Design the rigid core of a robot hand's fingertip link; we need 100 a year. Measure x from the joint pin toward the tip and y toward the back of the finger. The core turns on a 3 mm pin, astride a joint pack 10.6 mm wide, and the finger is 14 mm wide and 17.5 mm deep there. When straight it stops against a shoulder in the plane x = 0, above y = 5.5, and two spring legs press up at y = 5.35. From there it folds 90 degrees toward the palm, over the belly of the link behind it, which reaches x = -7 and y = -8.75 when the finger is straight. A 0.6 mm tendon rises at x = 4.5 and ends in a crimped sleeve 2 mm across and 2 mm long; it is proof-loaded to 180 N. A soft cap covers x = 10.5 to 59, must not pull off, and takes 25 N at x = 49.

The core is a round stem with a fork, so I turn it from 7075 bar and mill the fork. Its cheeks are 1.6 mm thick and 10.8 mm apart, which leaves 0.1 mm a side at the joint pack. Over them a roof at y = 5.35 takes the spring legs, and its edge at x = 0 is the stop. Below y = -5.2 the fork is cut away as far as the collar at x = 9.1, which clears the link's belly by 0.35 mm when the finger is folded.

The tendon passes a 1 mm hole in the roof, and its sleeve sits in a pocket open to the back, on a floor 1.35 mm thick. At 180 N the sleeve presses on 2.4 mm², or 76 MPa.

For the cap there is a 16.5 mm collar, then an 8.5 mm stem with a 9.7 mm barb that grips the soft material. The barb stands only 0.6 mm proud, so a soft cap can stretch over it, and the round stem would let the cap turn. The cap must therefore be glued on as well, with silicone adhesive. The stem tapers to 5 mm and ends at x = 45, inside the cap. A 5.5 mm bore lightens it. With 25 N on the pad, the stem at the collar sees 25 x 38.5 / 50 = 19 MPa.

The model, in build123d:

```python
"""Fingertip core."""

from collections import namedtuple
from build123d import *

Drilled = namedtuple("Drilled", "at way d depth kind sink", defaults=("drill", 0))
PX = (1, 0, 0)
PZ = (0, 0, 1)
NY = (0, -1, 0)
NZ = (0, 0, -1)
SIDES = (1, -1)
PITCH = {1.6: 0.35, 2: 0.4, 2.5: 0.45, 3: 0.5, 4: 0.7, 5: 0.8}
TAP_RUNOUT = 3  # pitches of core hole under a blind thread
BAR_D, FINGER_W = 17.5, 14
EYE_R = 5.2
FORK_W = 10.8
ROOF_SLOT_W, ROOF_SLOT_L, TOP_SLOT_W = 5.7, 3.2, 4.2
PIN_D = 3
TENDON_HOLE = 1
OUTER_R = 4.5
SPRING_WIRE = 0.5
SPRING_R = 5.1
ROOF = SPRING_R + SPRING_WIRE / 2  # the springs' legs bear here
CORE_FORK = 7
POCKET_R = 2.1
COLLAR_D, COLLAR_X = 16.5, (9.1, 10.5)
ANCHOR_X = OUTER_R
ANCHOR_FLOOR = 6.7
ANCHOR_END = 7.6
STEM_D, STEM_TIP_D, STEM_X, BARB_D, BARB_X = 8.5, 5, (32, 45), 9.7, (14, 15.4)
PIN_HOLE = Drilled((0, 0, FINGER_W / 2), NZ, PIN_D, FINGER_W, "ream")
CORE_HOLES = [PIN_HOLE, Drilled((CORE_FORK, 0, 0), PX, 5.5, 28), Drilled((ANCHOR_X, ANCHOR_FLOOR, 0), NY, TENDON_HOLE, ANCHOR_FLOOR - ROOF)]
CORE_OUTLINE = [(BAR_D / 2, -EYE_R), (BAR_D / 2, COLLAR_X[0]), (COLLAR_D / 2, COLLAR_X[0]), (COLLAR_D / 2, COLLAR_X[1]), (STEM_D / 2, COLLAR_X[1]),
                (STEM_D / 2, BARB_X[0]),
                (BARB_D / 2, BARB_X[0]), (STEM_D / 2, BARB_X[1]), (STEM_D / 2, STEM_X[0]), (STEM_TIP_D / 2, STEM_X[1] - 1),
                (STEM_TIP_D / 2 - 1, STEM_X[1])]
UPRIGHT = (Align.CENTER, Align.CENTER, Align.MIN)
CUT = Mode.SUBTRACT
ALL = (-300, 300)


def about(width, middle=0):
    return middle - width / 2, middle + width / 2


def block(x, y, z, mode=Mode.ADD):
    with Locations((sum(x) / 2, sum(y) / 2, sum(z) / 2)):
        Box(abs(x[1] - x[0]), abs(y[1] - y[0]), abs(z[1] - z[0]), mode=mode)


def rod(d, start, way, length, mode=Mode.ADD):
    with Locations(Plane(start, z_dir=way)):
        Cylinder(d / 2, length, align=UPRIGHT, mode=mode)


def rounded(x, y, z, axis, radius):
    """A block whose four edges along the axis are rounded: a milled pocket or a tenon."""
    with BuildPart() as shape:
        block(x, y, z)
        fillet(shape.edges().filter_by(axis), radius)
    return shape.part


def drill(holes):
    for hole in holes:
        rod(hole.d, hole.at, hole.way, hole.depth, CUT)
        if hole.kind == "tap":
            rod(hole.d - PITCH[hole.d], hole.at, hole.way, hole.depth + TAP_RUNOUT * PITCH[hole.d], CUT)
        if hole.sink:
            with Locations(Plane(hole.at, z_dir=hole.way)):
                Cone(hole.sink / 2, hole.d / 2 - 0.1, (hole.sink - hole.d) / 2 + 0.1, align=UPRIGHT, mode=CUT)


def turned(outside, inside=0, axis=Axis.Z):
    """A solid of revolution; inside is a bore's diameter or an outline."""
    inside = inside if isinstance(inside, list) else [(inside / 2, outside[0][1]), (inside / 2, outside[-1][1])]
    with BuildPart() as shape:
        with BuildSketch(Plane.XZ if axis == Axis.Z else Plane.YX):
            with BuildLine():
                Polyline(*outside, *inside[::-1], close=True)
            make_face()
        revolve(axis=axis)
    return shape.part


def fork_waste(floor, belly_end):
    """What is cut from a bar to leave two cheeks round the pin at the origin, under a roof whose edge is the opening stop."""
    with BuildPart() as waste:
        block((-BAR_D, 0), about(2 * BAR_D), about(2 * BAR_D))
        block((0, belly_end), (-BAR_D, -EYE_R), about(2 * BAR_D))
        rod(2 * EYE_R, (0, 0, -BAR_D), PZ, 2 * BAR_D, CUT)
        add(rounded((-BAR_D, floor), (-BAR_D, ROOF), about(FORK_W), Axis.Y, POCKET_R))
        block((-BAR_D, 0), (0, BAR_D), about(FORK_W))
        add(rounded((-BAR_D, ROOF_SLOT_L), (0, BAR_D), about(ROOF_SLOT_W), Axis.Y, 1.05))
    return waste.part


with BuildPart() as part:
    add(turned([(BAR_D / 2, -EYE_R - 1), *CORE_OUTLINE[1:]], axis=Axis.X))
    for side in SIDES:
        block((-BAR_D, COLLAR_X[0]), ALL, (side * FINGER_W / 2, side * BAR_D), CUT)
    add(fork_waste(CORE_FORK, COLLAR_X[0]), mode=CUT)
    add(rounded((-BAR_D, ANCHOR_END), (ANCHOR_FLOOR, BAR_D), about(TOP_SLOT_W), Axis.Y, TOP_SLOT_W / 2 - 0.05), mode=CUT)  # seat of the tendon's nipple
    drill(CORE_HOLES)

result = part.part
```
